A service hatch at the back of a robot's base also carries the battery board that keeps the joint positions. Someone takes it off every year or so to change a cell, with the arm standing on its table.

From the middle of the opening: the opening is 84 mm wide and 68 high. M4 threads in the base are at (±48, ±37). The flat face round it is free for 58 mm to each side, 46 up and 48 down. A 1 mm nitrile gasket lies between and is squeezed to 0.8.

The board, 78 × 64 mm, stands inside on four spacers at (±35, ±28). Each spacer has an M3 stud 4 mm long. The hatch must pass IP54 and carry about 100 g. Yearly need: 300.

Everything about this hatch is flat, so it is a laser-cut plate. At 108 × 90 mm it overlaps the opening by 12 mm at the sides and 11 at top and bottom, which gives the gasket a broad band, and it stays within the free face.

The studs settle the thickness. They are 4 mm long, and in 4.76 mm sheet they screw in fully without coming out at the front. That thickness also keeps the plate stiff between screws 96 mm apart, so the gasket stays pressed along the edges. The M3 threads go right through, so the studs are set with thread locker, which seals them.

Aluminium 5052-H32 stands splashes without a coating. The laser cuts the outline and the four 4.5 mm holes; the threads are drilled and tapped in a jig. The board lifts out with the plate.

The part in CadQuery (millimetres):

```python
"""Battery cover, drawn flat with y up: the middle of the opening is at (0, 116), the front at z = 0 and the board's side at z = 4.76."""

import cadquery as cq

CLEAR = {2.5: 2.9, 3: 3.4, 4: 4.5, 5: 5.5, 6: 6.6, 8: 9.0}
SHEET = 4.76
HATCH = (108, 90, 6)  # width, height, corner radius
BOARD_AT = (0, 116)
BOARD_HOLES = (35, 28)
HATCH_SCREWS = (48, 37)


def make_battery_cover():
    width, height, r = HATCH
    return (
        cq.Workplane("XY", origin=(*BOARD_AT, 0))
        .rect(width, height)
        .extrude(SHEET)
        .edges("|Z")
        .fillet(r)
        # clearance holes for the M4 hatch screws
        .faces(">Z")
        .workplane(origin=(*BOARD_AT, SHEET))
        .rarray(2 * HATCH_SCREWS[0], 2 * HATCH_SCREWS[1], 2, 2)
        .hole(CLEAR[4])
        # M3 taps for the board, drawn at the major diameter
        .faces(">Z")
        .workplane(origin=(*BOARD_AT, SHEET))
        .rarray(2 * BOARD_HOLES[0], 2 * BOARD_HOLES[1], 2, 2)
        .hole(3)
    )


result = make_battery_cover()
```
